- Carries a 35 g indoor racing quadcopter and shields its propellers from the side. 20,000 a year.
- Datum: centre of the rotor square, nose to −y; height 0 is 1.4 mm below the motors' mounting faces.
- Motors at (±24.75, ±24.75): three M1.4 threads on a 6.6 circle, one toward y = 0; 2.1 mm clip below the face; thrust 0.2 N.
- Blades: 35.0 across, heights 10.5 to 13.7.
- Flight board, lowered from above: grommets at (0, ±18.03) and (±18.03, 0), bore 2.9, heights 10.6 to 14.3; 1.2 mm thread-forming screws. Board underside 11.6, edges 21.4 from rotor axes, side ends at x ±18.9 with corners cut 1.3.
- Cell: 19.2 wide, 8.5 high, 35 long, 10.4 g. Its long edges are bevelled, 2.5 × 2.5 below and 2.5 wide × 4.4 high above. Slides in from the rear by hand; front at y −16.3, top at 8.4.
- Two battery leads, 1.55 thick, at x ±1.7, y 29.8, height 9.7, get tugged.
- Must survive 2 m falls onto hard floors.

The falls decide the material: polypropylene, which bends far before it yields and is light. At 20,000 a year it is injection moulded in two halves, parted at the lip edges, with 0.7° draft on webs and bars. The mould also needs a small slide from the rear for the lead keyholes: their 1.2 mm necks lie under 1.5 mm bores and would lock on a core drawn downward.

- **Rings:** 0.9 mm walls from height 8.4 to 14.0 cover the blades and clear them by about 0.7 mm or more. The lip flares to 41.5 mm across.
- **Motor seats:** 1.4 mm thick on three bowed struts, with screw heads sunk 0.4 mm and a 2.6 mm bore for the clip.
- **Posts:** 2.9 mm on 4 mm bosses, with 1.0 mm pilots, carried by cross bars.
- **Cell:** a strap below carries two tongues, 10.5 mm long and 1.3 mm thick. The cell bends them 1.1 mm, at most 1.5 × 1.3 × 1.1/10.5² = 1.9 % strain. A front tab stops it, and four ribs, 0.1 mm above it, guide it in.
- **Leads:** 1.5 mm keyholes, open below, grip them in the rear web.

CAD program (build123d, mm):

```python
"""Frame."""

import math
from build123d import *

BOTTOM = (Align.CENTER, Align.CENTER, Align.MIN)
ROTOR_PITCH = 49.5
ROTOR = ROTOR_PITCH / 2
DUCT_WALL = 0.9
DUCT_R, DUCT_Z = 18.0, 8.4  # throat, at the duct's lower edge
FLARE_R, FLARE_Z = 18.4, 12.1  # where the lip begins to flare
LIP_R, LIP_Z, LIP_EDGE = 20.75, 14.0, 0.8
NICK_R, NICK_DEPTH, NICK_FROM, NICK_ARC = 20.2, 0.25, 137, 20  # the shallow step in the front right duct's lip
WEB_CENTRE, WEB_R, WEB_CAP, WEB_WALL = 45.5, 15.7, 1.5, 1.1
STRUT_W, GUSSET_W, GUSSET_Z = 1.8, 5.0, 6.4
SEAT_T, SEAT_R, SEAT_CORNER, SEAT_BLEND = 1.4, 4.6, 6.5, 6.0  # three-cornered motor seat; SEAT_R reaches its sides
STRUT_TOP = [(DUCT_R, DUCT_Z), (17.3, 6.2), (14.8, 3.7), (11.2, 2.0), (8.6, 1.5), (SEAT_CORNER, SEAT_T)]
STRUT_UNDER = [(DUCT_R + DUCT_WALL, DUCT_Z), (18.15, 5.9), (15.5, 2.8), (11.6, 0.7), (8.8, 0.15), (SEAT_CORNER, 0)]
MOTOR_PCD = 6.6
SEAT_HOLE_D, SEAT_BORE_D, SEAT_SINK_D, SEAT_SINK = 1.6, 2.6, 2.7, 0.4
BOARD_PITCH = 25.5  # the 25.5 mm whoop pattern, turned 45 degrees
POST = BOARD_PITCH / math.sqrt(2)
POST_D, POST_PILOT_D, BOSS_D, BOSS_Z, POST_Z = 2.9, 1.0, 4.0, 10.6, 14.3
BAR_T, SIDE_BAR, END_BAR_T, END_BAR, SHOULDER_Y = 1.2, 19.7, 1.8, 18.9, 3.6
INNER_BAR = 16.6  # each side post stands between two bars
SHOULDER_Z = LIP_Z - 0.35
WELL_R = 20.9  # shoulders keep within this radius of a duct's axis, so that the board drops in; only the four beyond its side ends reach further
CRADLE_X, CRADLE_T = 10.8, 1.2
CRADLE_OUTLINE = [(8.3, 0), (9.6, 2.2), (9.9, 6.0), (12.5, DUCT_Z)]
CRADLE_WINDOW = [(4.8, 2.3), (7.4, 4.8), (7.9, BOSS_Z)]
STRAP_T, STRAP_W, STRAP_Z, STRAP_RAMP = 1.3, 4.0, -0.3, 1.2  # the strap under the cell, with a ramp on its rear edge
TONGUE_L, TONGUE_ROOT_W, TONGUE_TIP_W, TONGUE_BITE, TONGUE_RAMP, RAMP_ANGLE = 10.5, 13.0, 8.4, 1.1, 1.5, 30
STOP_W, STOP_T, STOP_Z, LEDGE_L, LEDGE_T = 8.0, 1.1, 5.0, 2.0, 1.6  # the cell's nose butts on a tab and lies under a ledge
GUIDE_X, GUIDE_Y, GUIDE_T, GUIDE_PLAY, GUIDE_LEAD = 6.1, 12.1, 1.6, 0.1, 1.2  # four ribs keep the tongues from lifting the cell on its way in
GRIP_Z, GRIP_D, GRIP_NECK = 9.7, 1.5, 1.2  # keyholes in the rear web grip the battery lead
LIFT = STRAP_T - STRAP_Z  # the craft stands on the strap
DRAFT = 0.7
LEAD_PITCH = 3.4
LEAD_Y = 24.4
LEAD_HOLES = [(LEAD_PITCH / 2, LEAD_Y), (-LEAD_PITCH / 2, LEAD_Y)]
CELL_W = 19.2
CELL_H = 8.5
CELL_BEVEL = 2.5
CELL_FRONT = -16.3
CELL_FLOOR = DUCT_Z - CELL_H
TONGUE_TIP = (STRAP_W / 2 + TONGUE_L, CELL_FLOOR + TONGUE_BITE)
ROTORS = [("front left", ROTOR, -ROTOR, 1, 90, 0), ("rear right", -ROTOR, ROTOR, 1, 270, 60),
          ("front right", -ROTOR, -ROTOR, -1, 90, 60), ("rear left", ROTOR, ROTOR, -1, 270, 0)]
POSTS = [(0, -POST), (POST, 0), (-POST, 0), (0, POST)]


def both_sides(half):
    """A half outline, followed by its mirror image."""
    return [*half, *[(-u, v) for u, v in reversed(half)]]


def bowl_line(points):
    """A strut's line from the duct to the seat: straight along the gusset, then bowed."""
    Line(*points[:2])
    Spline(*points[1:], tangents=[(-1, -1.6), (-1, 0)])


def duct_inside():
    """The duct's inner line, from its throat to the top of its lip."""
    Line((DUCT_R, DUCT_Z), (FLARE_R, FLARE_Z))
    TangentArc((FLARE_R, FLARE_Z), (LIP_R - 0.4, LIP_Z), tangent=(FLARE_R - DUCT_R, FLARE_Z - DUCT_Z))


def duct():
    """One duct with its three struts and its motor seat; the first strut points along X."""
    with BuildPart() as bowl:
        with BuildSketch(Plane.XZ):
            with BuildLine():
                bowl_line(STRUT_TOP)
                bowl_line(STRUT_UNDER)
                Line(STRUT_TOP[0], STRUT_UNDER[0])
                Polyline(STRUT_TOP[-1], (0, SEAT_T), (0, 0), STRUT_UNDER[-1])
            make_face()
        revolve()
    with BuildPart() as strut:
        with BuildSketch(Plane.YZ):
            Polygon(*both_sides([(STRUT_W / 2, -1), (STRUT_W / 2, GUSSET_Z), (GUSSET_W / 2, DUCT_Z)]), align=None)
        extrude(amount=LIP_R)
    with BuildPart() as spider:
        with BuildSketch(Plane.XY.offset(-1)):
            RegularPolygon(SEAT_R, 3, major_radius=False)
            with PolarLocations(0, 3):
                Rectangle(2.5 * SEAT_R, STRUT_W, align=(Align.MIN, Align.CENTER))
            fillet([corner for corner in vertices() if Vector(corner).length < 2 * SEAT_R], SEAT_BLEND)
        extrude(amount=SEAT_T + 2)
        with PolarLocations(0, 3):
            add(strut.part)
        add(bowl.part.rotate(Axis.Z, 60), mode=Mode.INTERSECT)
    neck = (FLARE_R + DUCT_WALL - 0.07, FLARE_Z - 0.7)
    with BuildPart() as part:
        with BuildSketch(Plane.XZ):
            with BuildLine():
                duct_inside()
                RadiusArc((LIP_R - 0.4, LIP_Z), (LIP_R, LIP_Z - 0.25), 0.45)
                Line((LIP_R, LIP_Z - 0.25), (LIP_R, LIP_Z - LIP_EDGE))
                TangentArc(neck, (LIP_R, LIP_Z - LIP_EDGE), tangent=Vector(neck) - Vector(STRUT_UNDER[0]))
                Polyline(neck, STRUT_UNDER[0], STRUT_TOP[0])
            make_face()
        revolve()
        add(spider.part)
        Cylinder(SEAT_BORE_D / 2, SEAT_T, align=BOTTOM, mode=Mode.SUBTRACT)
        with PolarLocations(MOTOR_PCD / 2, 3):
            Cylinder(SEAT_HOLE_D / 2, SEAT_T, align=BOTTOM, mode=Mode.SUBTRACT)
            Cylinder(SEAT_SINK_D / 2, SEAT_SINK, align=BOTTOM, mode=Mode.SUBTRACT)
    return part.part


def drafted_wall(x, thickness, z0, z1):
    """A wall's section about x, thinner toward its lower edge."""
    lean = (z1 - z0) * math.tan(math.radians(DRAFT))
    Polygon((x - thickness / 2 + lean, z0), (x + thickness / 2 - lean, z0), (x + thickness / 2, z1), (x - thickness / 2, z1), align=None)


def well(z0, z1, r0, r1):
    """The star-shaped room between the ducts."""
    with BuildPart() as star:
        with Locations((0, 0, z0)):
            Box(ROTOR_PITCH - 2, ROTOR_PITCH - 2, z1 - z0, align=BOTTOM)
            with GridLocations(ROTOR_PITCH, ROTOR_PITCH, 2, 2):
                Cone(r0, r1, z1 - z0, align=BOTTOM, mode=Mode.SUBTRACT)
    return star.part


def tongue_line(drop):
    """The tongues' line from the front tip to the foot of the rear one's ramp, that far under their upper face."""
    (tip, crest), root = TONGUE_TIP, STRAP_W / 2
    foot = (tip + TONGUE_RAMP, crest - max(drop, TONGUE_RAMP * math.tan(math.radians(RAMP_ANGLE))))
    for way in (1, -1):
        TangentArc((way * root, STRAP_Z - drop), (way * tip, crest - drop), tangent=(way, 0))
    Line((-root, STRAP_Z - drop), (root, STRAP_Z - drop))
    Line((tip, crest - drop), foot)
    return (-tip, crest - drop), foot


def tongue_plan():
    """Both tongues from above; they narrow toward their tips."""
    half = [(TONGUE_TIP_W / 2, -TONGUE_TIP[0]), (TONGUE_ROOT_W / 2, -STRAP_W / 2), (TONGUE_ROOT_W / 2, STRAP_W / 2), (TONGUE_TIP_W / 2, TONGUE_TIP[0] + TONGUE_RAMP)]
    with BuildSketch() as plan:
        Polygon(*both_sides(half), align=None)
        fillet([corner for corner in vertices() if abs(corner.Y) > STRAP_W], 1.0)
    return plan.sketch


def cradle_floor():
    """The strap, which follows the cell's lower bevels, and its two tongues."""
    knee, rail = CELL_W / 2 - CELL_BEVEL + 0.4, CRADLE_WINDOW[0][1]
    with BuildPart() as tongues:
        with BuildSketch(Plane.YZ):
            with BuildLine():
                for upper, lower in zip(tongue_line(0), tongue_line(STRAP_T)):
                    Line(upper, lower)
            make_face()
        extrude(amount=TONGUE_ROOT_W, both=True)
        with BuildSketch(Plane.XY.offset(-2 * LIFT)):
            add(tongue_plan())
        extrude(amount=DUCT_Z, mode=Mode.INTERSECT)
    with BuildPart() as floor:
        with BuildSketch(Plane.XZ):
            Polygon(*both_sides([(knee + STRAP_T, -LIFT), (CRADLE_X, 0), (CRADLE_X, rail)]), align=None)
        extrude(amount=STRAP_W / 2, both=True)
        for y, drop in ((-STRAP_W, 0), (STRAP_W / 2 - STRAP_RAMP, 0), (STRAP_W / 2, STRAP_RAMP * math.tan(math.radians(RAMP_ANGLE)))):
            with BuildSketch(Plane.XZ.offset(-y)):
                Polygon(*both_sides([(knee, STRAP_Z - drop), (knee + rail + 1, STRAP_Z - drop + rail + 1)]), align=None)
        loft(ruled=True, mode=Mode.SUBTRACT)
        add(tongues.part)
    return floor.part


def cell_stop():
    """The ledge at the front boss, and the tab that hangs from it between two gussets."""
    with BuildPart() as stop:
        with Locations((0, -END_BAR, DUCT_Z)):
            Box(STOP_W, END_BAR + CELL_FRONT + LEDGE_L, LEDGE_T, align=(Align.CENTER, Align.MIN, Align.MIN))
        with BuildSketch(Plane.XY.offset(DUCT_Z)):
            with Locations((0, CELL_FRONT)):
                Rectangle(STOP_W, END_BAR + END_BAR_T / 2 + CELL_FRONT - 0.1, align=(Align.CENTER, Align.MAX))
            with Locations((0, CELL_FRONT - STOP_T)):
                Rectangle(STOP_W - 2 * STOP_T, END_BAR, align=(Align.CENTER, Align.MAX), mode=Mode.SUBTRACT)
        extrude(amount=STOP_Z - DUCT_Z, taper=DRAFT)
        with BuildSketch(Plane.YZ):
            heel = -END_BAR - END_BAR_T / 2
            Polygon((heel, DUCT_Z), (heel, STOP_Z), (CELL_FRONT - STOP_T - 0.2, STOP_Z), align=None)
        extrude(amount=STOP_W, both=True, mode=Mode.SUBTRACT)
        chamfer(stop.edges().group_by(Axis.Y)[-1].sort_by(Axis.Z)[0], 0.6)
    return stop.part


def cell_guides():
    """Two ribs on each side of the cradle, each with a lead-in at the rear, keep the cell off the board and lead it under the ledge."""
    with BuildPart() as guides:
        with BuildSketch(Plane.YZ.offset(GUIDE_X)):
            for way in (1, -1):
                drafted_wall(way * GUIDE_Y, GUIDE_T, DUCT_Z + GUIDE_PLAY, SHOULDER_Z)
            chamfer(vertices().group_by(Axis.Y)[0].sort_by(Axis.X)[1::2], GUIDE_LEAD)
        extrude(amount=CRADLE_X - GUIDE_X, dir=(1, 0, 0))
        mirror(about=Plane.YZ)
    return guides.part


with BuildPart() as web:
    with BuildSketch(Plane.XZ):
        drafted_wall(WEB_R, WEB_WALL, DUCT_Z, LIP_Z - LIP_EDGE + 0.2)
        with Locations((WEB_R, LIP_Z)):
            Rectangle(WEB_CAP, LIP_EDGE - 0.2, align=(Align.CENTER, Align.MAX))
    revolve(revolution_arc=70)
with BuildPart() as cradle_side:
    with BuildSketch(Plane.XZ):
        drafted_wall(CRADLE_X, CRADLE_T + 0.1, 0, SHOULDER_Z)
    extrude(amount=LIP_R, both=True)
    with BuildSketch(Plane.YZ):
        Polygon(*both_sides([*CRADLE_OUTLINE, (CRADLE_OUTLINE[-1][0], SHOULDER_Z)]), align=None)
        Polygon(*both_sides([*CRADLE_WINDOW, (CRADLE_WINDOW[-1][0], SHOULDER_Z)]), align=None, mode=Mode.SUBTRACT)
        fillet(vertices().filter_by_position(Axis.Y, 0, 5), 2)
    extrude(amount=LIP_R, mode=Mode.INTERSECT)
with BuildPart() as middle:
    # Cross bars and cradle sides rise to the lips, then the well for the board is cleared
    for plane, place, thickness in ((Plane.XZ, SIDE_BAR, BAR_T), (Plane.XZ, INNER_BAR, BAR_T), (Plane.YZ, END_BAR, END_BAR_T)):
        for way in (1, -1):
            with BuildSketch(plane):
                drafted_wall(way * place, thickness, DUCT_Z, SHOULDER_Z)
            extrude(amount=8.5, both=True)
    add([cradle_side.part, cradle_side.part.rotate(Axis.Z, 180), cell_guides()])
    add(well(BOSS_Z, LIP_Z, WELL_R, LIP_R + 0.05), mode=Mode.SUBTRACT)
    for way in (1, -1):
        with BuildSketch(Plane.XZ.offset(-SHOULDER_Y * way)):
            drafted_wall(SIDE_BAR, BAR_T, DUCT_Z, SHOULDER_Z)
            mirror(about=Plane.YZ)
        extrude(amount=-1.5 * way)
    with PolarLocations(WEB_CENTRE, 4):
        add(web.part.rotate(Axis.Z, 180 - 35))
    with BuildSketch(Plane.XZ, mode=Mode.PRIVATE) as wall_middle:
        Polygon((0, DUCT_Z), (DUCT_R + 0.5, DUCT_Z), (FLARE_R + 0.5, FLARE_Z), (FLARE_R + 1.0, FLARE_Z + 1.0),
                (LIP_R - 0.4, LIP_Z - 0.3), (LIP_R - 0.4, LIP_Z + 1), (0, LIP_Z + 1), align=None)
    with GridLocations(ROTOR_PITCH, ROTOR_PITCH, 2, 2):
        add(Solid.revolve(wall_middle.sketch.face(), 360, Axis.Z), mode=Mode.SUBTRACT)
with BuildPart() as frame:
    with Locations(Location((ROTOR, -ROTOR), ROTORS[0][4])):
        add(duct())
    mirror(about=Plane.YZ)
    mirror(about=Plane.XZ)
    add([middle.part, cradle_floor(), cell_stop()])
    with BuildSketch(Plane.XZ.offset(WEB_R - WEB_CENTRE)):
        with Locations(*[(x, GRIP_Z) for x, _ in LEAD_HOLES]):
            Circle(GRIP_D / 2)
            Polygon(*both_sides([(GRIP_D / 2, DUCT_Z - GRIP_Z), (GRIP_NECK / 2, -GRIP_D / 2), (GRIP_NECK / 2, 0)]), align=None)
    extrude(amount=WEB_CAP, both=True, mode=Mode.SUBTRACT)
    with Locations(Location((-ROTOR, -ROTOR, LIP_Z - NICK_DEPTH), NICK_FROM)):
        Cylinder(NICK_R, 2 * NICK_DEPTH, arc_size=NICK_ARC, align=None, mode=Mode.SUBTRACT)
    # Posts for the board
    with BuildSketch(Plane.XY.offset(DUCT_Z)):
        with Locations(*POSTS):
            Circle(BOSS_D / 2)
    extrude(amount=BOSS_Z - DUCT_Z, taper=DRAFT)
    with Locations(*[(x, y, BOSS_Z) for x, y in POSTS]):
        Cone(POST_D / 2, POST_D / 2 - 0.06, POST_Z - BOSS_Z, align=BOTTOM)
        Cylinder(POST_PILOT_D / 2, 2 * (POST_Z - BOSS_Z), mode=Mode.SUBTRACT)
    chamfer([edge for edge in frame.edges().group_by(Axis.Z)[-1] if edge.radius > POST_PILOT_D], 0.2)

result = frame.part
```
